This housing carries a slewing rockbreaker between two bolted flanges whose inner faces lie 240 mm apart. Both flanges have 36 M20 bolts on an 880 mm circle, with 43 mm washer flanges that need spanner room outside the housing. It takes 141 kN m of overturning and 33 kN m of twist.

Four oil fittings enter radially, 135 mm above the lower flange: bodies of 38 mm at −100°, 28 mm at −111°, 40 mm at 80° and 28 mm at 62°. An M20 electrical socket sits at the same height at 140°. Fitters must reach the hose ends inside by hand. It stands outdoors; 30 are needed a year.

A tube is the natural shape for bending from any direction plus twist. I roll it from 19 mm S355 plate, since 30 a year pays for no casting. At 770 mm outside, the wall stands 55 mm inside the bolt circle, so a 43 mm washer flange keeps 33 mm for weld and spanner. The plain tube's modulus is π × 375² × 19 = 8.4 × 10⁶ mm³, and 141 kN m gives 17 MPa. That leaves plenty to spend on openings.

I cut two hand holes, each 22° wide (about 148 mm round the outside) and 105 mm high, centred at −77° and 103°. Each lies beside a pair of fittings, with about 60 mm of wall left to the nearest one. They start 95 mm up and stop 40 mm below the top, so complete rings of wall remain at both flange welds. The fittings' holes match their bodies, which are welded in.

With the two hand holes in the plane of bending, the tube loses 24% of its modulus and the 17 MPa becomes 22 MPa. Slewing reverses that stress and a sharp corner would multiply it several times, so cracks could start there. I therefore give every corner a 25 mm radius and have its edges ground smooth.

The part in build123d (millimetres):

```python
"""Base drum."""

import math
from collections import namedtuple
from build123d import *

T19 = 19.05
Coupling = namedtuple("Coupling", "series body length thread pitch bore flats hose dn")  # an ISO 8434-1 weld-in bulkhead union with 24 degree cones, and the nut and hose that go on it
PRESSURE = Coupling("20S", 38, 92, 30, 2, 16, 36, 25, 16)
RETURN = Coupling("28L", 40, 88, 36, 2, 24, 41, 33, 25)
SIGNAL = Coupling("12S", 28, 74, 20, 1.5, 8, 24, 15, 8)  # drain and load sense
OIL_LINES = (PRESSURE, SIGNAL, RETURN, SIGNAL)
DRUM_D, DRUM_T, DRUM_H = 770, T19, 240
WINDOWS, WINDOW_ARC, WINDOW_LOW, WINDOW_H, WINDOW_R = (-77, 103), 22, 95, 105, 25  # a hand hole beside each pair of unions
PORT_H, OIL_PORTS, SOCKET_AT, SOCKET_THREAD = 135, (-100, -111, 80, 62), 140, 20
Around = namedtuple("Around", "x y r")  # an outline passes anticlockwise round this circle
Leg = namedtuple("Leg", "start end way radius turn")  # a straight, and the arc that follows it


def step(p, length, way, left=0):
    c, s = math.cos(math.radians(way)), math.sin(math.radians(way))
    return (p[0] + length * c - left * s, p[1] + length * s + left * c)


def heading(p, q):
    return math.degrees(math.atan2(q[1] - p[1], q[0] - p[0]))


def tangent(a, b):
    """The straight from corner or circle a to b: its two ends and its heading."""
    ra, rb = (n.r if isinstance(n, Around) else 0 for n in (a, b))
    way = heading(a, b) + math.degrees(math.asin((ra - rb) / math.dist(a[:2], b[:2])))
    return step(a, 0, way, -ra), step(b, 0, way, -rb), way


def legs_of(nodes, closed=False):
    """Straights and arcs through corners (x, y), rounded corners (x, y, r) and circles."""
    ends = [*nodes[1:], *nodes[:closed]]
    lines = [list(tangent(a, b)) for a, b in zip(nodes, ends)]
    bends = []
    for k, node in enumerate(ends):
        line, after = lines[k], lines[(k + 1) % len(lines)]
        radius = node[2] if len(node) > 2 else 0
        turn = (after[2] - line[2]) % 360 if isinstance(node, Around) else (after[2] - line[2] + 180) % 360 - 180
        if not isinstance(node, Around):
            back = radius * math.tan(math.radians(abs(turn) / 2))
            line[1], after[0] = step(line[1], -back, line[2]), step(after[0], back, after[2])
        bends.append((radius, turn))
    return [Leg(*line, *bend) for line, bend in zip(lines, bends)]


def edges_of(legs, right=0):
    for leg in legs:
        end = step(leg.end, 0, leg.way, -right)
        yield Edge.make_line(step(leg.start, 0, leg.way, -right), end)
        if leg.radius:
            r = math.copysign(leg.radius, leg.turn)
            centre = step(leg.end, 0, leg.way, r)
            yield Edge.make_three_point_arc(end, *(step(centre, 0, leg.way + leg.turn * f, -r - right) for f in (0.5, 1)))


def flat_face(edges):
    face = Face(Wire(edges))
    return face if face.normal_at().Z > 0 else -face


def outline(*nodes):
    return flat_face(list(edges_of(legs_of(nodes, True))))


with BuildPart() as part:
    with BuildSketch():
        Circle(DRUM_D / 2)
        Circle(DRUM_D / 2 - DRUM_T, mode=Mode.SUBTRACT)
    extrude(amount=DRUM_H)
    with BuildSketch(Plane.XY.offset(WINDOW_LOW)):
        for angle in WINDOWS:
            add(outline((0, 0), *(step((0, 0), DRUM_D, angle + side * WINDOW_ARC / 2) for side in (-1, 1))))
    extrude(amount=WINDOW_H, mode=Mode.SUBTRACT)
    fillet(part.edges().filter_by(GeomType.LINE).filter_by(Axis.Z, reverse=True), WINDOW_R)  # the hand holes' corners, whose edges are ground smooth against fatigue
    for angle, d in (*((a, size.body) for a, size in zip(OIL_PORTS, OIL_LINES)), (SOCKET_AT, SOCKET_THREAD)):
        with BuildSketch(Plane((0, 0, PORT_H), z_dir=(*step((0, 0), 1, angle), 0))):
            Circle(d / 2)
        extrude(amount=DRUM_D, mode=Mode.SUBTRACT)

result = part.part
```
